Joins a force sensor to the tool flange of a robot arm. Datum: the flange's end face, looking along the tool axis; angles from x.

- Flange (ISO 9409-1-50-4-M6): outer pilot 63 mm, standing 6 mm proud of a wider shoulder. Four M6 threads, 9 mm deep, on 50 mm at 45°, 135°, 225° and 315°. A 6 mm pin at 90° on the same circle stands out 4 mm.
- Sensor: 76 mm across, with a 31.5 mm pilot 3 mm high. Four M4 screws on 64 mm at 0°, 90°, 180° and 270° come from its far side and reach 6 mm beyond its face.
- The sensor must go on one way round only: it has a slot for a 4 mm dowel on 64 mm at 22.5°.
- Load: 6 kg, and up to 36 N m of bending.
- Room: 76 mm across; sensor face at most 15 mm from the datum.
- 1,500 a year.

Both neighbours are round, so this is a turned disc of 6061-T6, 74 mm across. Both sets of screws point toward the flange, so all round holes are drilled from the sensor's face; only the slot for the flange's pin is milled from the other.

Between the faces it is 11 mm thick. That holds 4.5 mm under each M6 head and a 6.5 mm deep counterbore. The head is up to 6 mm high, so a 6 mm counterbore leaves nothing for tolerance: 0.1 mm too shallow, it lets a head hold the sensor off its seat. An M6 x 12 screw reaches 7.5 mm into the flange's 9 mm of thread. At 36 N m the worst M6 pulls 2 × 36 / (4 × 0.025) = 720 N.

A rim 5 mm high centres the disc on the flange's 63 mm pilot. The pilot is 6 mm high, so the rim stays 1 mm off the shoulder and the end faces meet. At the other face, the 31.5 mm through bore centres the sensor.

The flange's pin only has to fix the angle. It enters a slot 1 mm longer than wide, so it can't fight the rim.

The M4 threads are 7.5 mm deep for 6 mm of screw. A 4 mm dowel, seated 5 mm deep at 22.5°, keeps the sensor from going on turned.

CAD program (build123d, mm):

```python
"""Sensor adapter. The flange's end face lies at z = -89, and the tool points to -z."""

import functools
import math
from build123d import *

FLANGE_REACH = 89
PITCH = {2: 0.4, 2.5: 0.45, 3: 0.5, 4: 0.7, 6: 1, 8: 1.25}
CLEAR = {2: 2.4, 2.5: 2.9, 3: 3.4, 4: 4.5, 6: 6.6, 8: 9}
LEAD_IN = 0.5
SLIP = 0.04
DOWEL_SLOT = 1
ISO_D = 63
ISO_RECESS = 31.5
ISO_PCD = 50
ISO_PIN = 6
ADAPTER_D, ADAPTER_TOP, SENSOR_TOP, ADAPTER_GRIP = 74, -84, -100, 4.5  # the grip leaves counterbores 0.5 deeper than an M6 head is high
SENSOR_PCD = 64
SENSOR_PIN = 4
SENSOR_PIN_SEAT = 5
SENSOR_PIN_ANGLE = 22.5
UP, DOWN = (Align.CENTER, Align.CENTER, Align.MIN), (Align.CENTER, Align.CENTER, Align.MAX)
FLIP = Rot(180, 0, 0)


def broken(points):
    """An outline of (r, z) in which each corner given as (r, z, c) is chamfered by c."""
    out = []
    for k, (r, z, *cut) in enumerate(points):
        for other in (points[k - 1], points[(k + 1) % len(points)]) if cut else ():
            share = cut[0] / math.dist(other[:2], (r, z))
            out.append((r + (other[0] - r) * share, z + (other[1] - z) * share))
        if not cut:
            out.append((r, z))
    return out


def section(points):
    """Half the section of a round piece about z."""
    with BuildSketch(Plane.XZ) as half:
        with BuildLine():
            Polyline(broken(points), close=True)
        make_face()
    return half.sketch


def polar(r, angle, z=0):
    return Rot(0, 0, angle) * Pos(r, 0, z)


def circle_of(pcd, count, z, half_step=False):
    return [polar(pcd / 2, (k + half_step / 2) * 360 / count, z) for k in range(count)]


def flipped(places):
    return [place * FLIP for place in places]


def drilled_depth(m, depth):
    return depth + 1.6 * PITCH[m]


@functools.cache
def tapped_hole(m, depth):
    """A blind thread below z = 0, with its tap drill running on."""
    with BuildPart() as hole:
        Cylinder(m / 2, depth, align=DOWN)
        Cylinder((m - PITCH[m]) / 2, drilled_depth(m, depth), align=DOWN)
    return hole.part


def dowel_slot(d, depth):
    """A sliding fit for a dowel below z = 0, drawn out along x."""
    with BuildPart() as slot:
        with BuildSketch():
            SlotCenterToCenter(DOWEL_SLOT, d + SLIP)
        extrude(amount=-depth)
    return slot.part


def iso_screws(z):
    return flipped(circle_of(ISO_PCD, 4, z, True))


def iso_pin(z):
    return polar(ISO_PCD / 2, 90, z)


M6_SINK_D = 11
ISO_PIN_HOLE = 6
SENSOR_THREAD = 7.5


def sensor_adapter_outline():
    r = ADAPTER_D / 2
    return [(ISO_RECESS / 2, SENSOR_TOP, LEAD_IN), (r, SENSOR_TOP, LEAD_IN), (r, ADAPTER_TOP, 1), (ISO_D / 2, ADAPTER_TOP, LEAD_IN), (ISO_D / 2, -FLANGE_REACH), (ISO_RECESS / 2, -FLANGE_REACH)]


def sensor_screws(z):
    return flipped(circle_of(SENSOR_PCD, 4, z))


SENSOR_PIN_PLACE = polar(SENSOR_PCD / 2, SENSOR_PIN_ANGLE, SENSOR_TOP)

with BuildPart() as adapter:
    revolve(section(sensor_adapter_outline()), Axis.Z)
    with Locations(iso_screws(SENSOR_TOP)):
        CounterBoreHole(CLEAR[6] / 2, M6_SINK_D / 2, -FLANGE_REACH - ADAPTER_GRIP - SENSOR_TOP)
    with Locations(iso_pin(-FLANGE_REACH)):
        add(dowel_slot(ISO_PIN, ISO_PIN_HOLE), mode=Mode.SUBTRACT)
    with Locations(SENSOR_PIN_PLACE):
        Cylinder(SENSOR_PIN / 2, SENSOR_PIN_SEAT, align=UP, mode=Mode.SUBTRACT)
    with Locations(sensor_screws(SENSOR_TOP)):
        add(tapped_hole(4, SENSOR_THREAD), mode=Mode.SUBTRACT)

result = adapter.part
```
